The shaft of a servo motor carries 30 N m peak from rotor to coupling, with 900 N sideways at the middle of the key. Positions are from the mounting face, minus meaning into the motor.
- Coupling: 22 h6, end at +57; key 6 x 6 x 40 centred at +34.5; M6 end thread.
- Lip seal for 25 mm, -3.5 to +3.5.
- Locating bearing 25 x 15, -6.5 to -21.5; it must hold both ways.
- Rear bearing 20 x 14, -170 to -184.
- Sheet core, bore 36, -31 to -151, with a 5.9 mm tab inward to radius 15.9; a 3 mm disc, bore 35.98, at each end.
- Shield hole 19 mm, -187 to -193.
- Encoder hub, bore 9.53, -196.8 to -220.4, clamped by an M8 nut.
- 1500 rpm; 10,000 a year.

The bearings, core, discs and encoder slide on from one end or the other, so the shaft's steps fall both ways from a 39 mm collar, which stops the front disc. The steps are small enough to turn from C45 bar. The seal's track should be hardened, and the seats are ground.

Bending is worst in the 24.4 mm relief under the front bearing's rear edge: about 42 N m / 1,426 mm³ = 29 MPa, low for C45. A 31 mm shoulder holds that bearing from behind and a circlip in a 23.9 mm groove from in front. Seal and bearing share one ground diameter of 25.01 mm.

The core seat is 36.04 mm, a press fit. A slot 6 mm wide and 2.5 mm deep takes the core's tab, so the torque does not rest on friction alone. The neck is 16 mm, clear of the shield hole, and its end face is the stop for the encoder hub on the 9.5 mm tail.

CAD program (CadQuery, mm):

```python
"""Shaft."""

from math import radians, tan
import cadquery as cq

NOSE_R = 0.4  # root of turned shoulders
TAP_DRILL = {3: 2.5, 4: 3.3, 5: 4.2, 6: 5.0}
PITCH = {3: 0.5, 4: 0.7, 5: 0.8, 6: 1.0, 8: 1.25}
DRILL_POINT = 140
FLANGE_T = 14
FRONT_BEARING, FRONT_BEARING_Z = (25, 33.6, 52, 15), -6.5  # 6205: bore, inner ring, outside, width
HOUSING_L = 164
HOUSING_END_Z = -FLANGE_T - HOUSING_L
REAR_T, PAD_T = 12, 2
REAR_BEARING, REAR_BEARING_Z = (20, 28.6, 47, 14), -170  # 6204
COVER_SPIGOT_L = 5
COVER_Z = HOUSING_END_Z - REAR_T - PAD_T
SHEET_T, SHEETS, CORE_Z = 0.5, 240, -31
CORE_L = SHEET_T * SHEETS
CORE_END_Z = CORE_Z - CORE_L
SEAT_D = 36
SEAT_FIT = 0.04
DISC_T = 3
DRIVE_SLOT_W, DRIVE_SLOT_DEPTH = 6, 2.5
SHAFT_D, SHAFT_L, STEP_Z = 22, 57, 7.5
KEY_W = 6
KEY_L = 40
KEY_FROM_TIP = 2.5
KEY_SEAT = 3.5
KEY_Z = SHAFT_L - KEY_FROM_TIP - KEY_L / 2
KEY_SEAT_W = KEY_W - 0.02  # P9
END_THREAD = 22
BEARING_FIT = 0.01  # k5
SHAFT_CLIP_D = 23.9
SHAFT_CLIP_W = 1.3
FRONT_SHOULDER_D, COLLAR_D, COLLAR_L, REAR_SHOULDER_D, NECK_D, TAIL_D = 31, 39, 3, 26, 16, 9.5
RELIEF_W, RELIEF_DEPTH, TAIL_THREAD_L = 2, 0.3, 11
ENCODER_H = 22.1
HUB_PROUD = 1.5
PLATE_T = 0.3
PLATE_Z = COVER_Z - COVER_SPIGOT_L
SPACER_T = 1  # holds the encoder off the plate, so that the whole plate can flex
ENCODER_Z = PLATE_Z - PLATE_T - SPACER_T
HUB_FRONT_Z, HUB_END_Z = ENCODER_Z + HUB_PROUD, ENCODER_Z - ENCODER_H
FRONT_BEARING_END_Z = FRONT_BEARING_Z - FRONT_BEARING[3]
REAR_BEARING_END_Z = REAR_BEARING_Z - REAR_BEARING[3]
COLLAR_Z = CORE_Z + DISC_T
SEAT_END_Z = CORE_END_Z - DISC_T - 2
THREAD_Z = HUB_END_Z + 0.6
TAIL_END_Z = THREAD_Z - TAIL_THREAD_L


def lean(length, angle):
    return length * tan(radians(angle))


def drill_depth(size, thread):
    return thread + 3 * PITCH[size]


def tapped_hole(size, thread):
    """A blind tapped hole from z = 0 down, with the drill's point."""
    core, depth = TAP_DRILL[size] / 2, drill_depth(size, thread)
    return (
        cq.Workplane("XZ")
        .polyline([(0, 0), (size / 2, 0), (size / 2, -thread), (core, -thread), (core, -depth),
                   (0, -depth - lean(core, 90 - DRILL_POINT / 2))])
        .close()
        .revolve(360, (0, 0, 0), (0, 1, 0))
    )


FRONT_JOURNAL, REAR_JOURNAL, CORE_SEAT = FRONT_BEARING[0] + BEARING_FIT, REAR_BEARING[0] + BEARING_FIT, SEAT_D + SEAT_FIT
FRONT_STEPS = [(SHAFT_D, SHAFT_L, 1), (FRONT_JOURNAL, STEP_Z, 0.5), (FRONT_SHOULDER_D, FRONT_BEARING_END_Z, 0.5), (COLLAR_D, COLLAR_Z + COLLAR_L, 0.5)]
REAR_STEPS = [(8, TAIL_END_Z, 0.8), (TAIL_D, THREAD_Z, 0.3), (NECK_D, HUB_FRONT_Z, 0.5), (REAR_JOURNAL, REAR_BEARING_END_Z - 1.5, 0.8),
              (REAR_SHOULDER_D, REAR_BEARING_Z, 0.5), (CORE_SEAT, SEAT_END_Z, 1), (COLLAR_D, COLLAR_Z, 0.3)]
SHAFT_GROOVES = [(SHAFT_CLIP_D, FRONT_BEARING_Z, SHAFT_CLIP_W), (FRONT_BEARING[0] - 2 * RELIEF_DEPTH, FRONT_BEARING_END_Z, RELIEF_W),
                 (SEAT_D - 2 * RELIEF_DEPTH, COLLAR_Z - 0.9, 0.9), (REAR_BEARING[0] - 2 * RELIEF_DEPTH, REAR_BEARING_Z - RELIEF_W, RELIEF_W),
                 (TAIL_D - 2 * RELIEF_DEPTH, HUB_FRONT_Z - RELIEF_W, RELIEF_W), (6.2, THREAD_Z - RELIEF_W, RELIEF_W)]
DRIVE_SLOT_Z = CORE_Z + DISC_T - 0.5
CENTRE_D, END_CENTRE_D = 3, 8


def shaft_side(steps, way):
    """The turned steps up to mid-collar; way is the direction from that end toward the collar."""
    profile = cq.Workplane("XZ").moveTo(0, steps[0][1])
    radius = None
    for d, z, chamfer_size in steps:
        if radius is not None:
            profile = profile.lineTo(radius, z - way * NOSE_R).tangentArcPoint((NOSE_R, way * NOSE_R))
        radius = d / 2
        profile = profile.lineTo(radius - chamfer_size, z).lineTo(radius, z + way * chamfer_size)
    middle = COLLAR_Z + COLLAR_L / 2
    return profile.lineTo(radius, middle).lineTo(0, middle).close().revolve(360, (0, 0, 0), (0, 1, 0))


shaft = shaft_side(FRONT_STEPS, -1).union(shaft_side(REAR_STEPS, 1))
for d, z, width in SHAFT_GROOVES:
    shaft = shaft.cut(cq.Workplane("XY", origin=(0, 0, z)).circle(COLLAR_D).circle(d / 2).extrude(width))

# tapped front end and the two centres
thread = tapped_hole(6, END_THREAD).translate((0, 0, SHAFT_L))
end_centre = cq.Solid.makeCone(END_CENTRE_D / 2, 0, lean(END_CENTRE_D / 2, 60),
                               cq.Vector(0, 0, SHAFT_L), cq.Vector(0, 0, -1))
tail_centre = cq.Solid.makeCone(CENTRE_D / 2, 0, lean(CENTRE_D / 2, 60),
                                cq.Vector(0, 0, TAIL_END_Z), cq.Vector(0, 0, 1))
shaft = shaft.cut(thread).cut(cq.Workplane(obj=end_centre)).cut(cq.Workplane(obj=tail_centre))

# key seat
key_seat = (
    cq.Workplane(cq.Plane((0, SHAFT_D / 2 - KEY_SEAT, KEY_Z), (0, 0, 1), (0, 1, 0)))
    .slot2D(KEY_L, KEY_SEAT_W)
    .extrude(KEY_W)
)

# drive slot
drive_slot = (
    cq.Workplane(cq.Plane((0, SEAT_D / 2 - DRIVE_SLOT_DEPTH, 0), (0, 0, 1), (0, 1, 0)))
    .center((DRIVE_SLOT_Z + SEAT_END_Z - DRIVE_SLOT_W) / 2, 0)
    .slot2D(DRIVE_SLOT_Z - SEAT_END_Z + DRIVE_SLOT_W, DRIVE_SLOT_W)
    .extrude(DRIVE_SLOT_W)
)

result = shaft.cut(key_seat).cut(drive_slot)
```
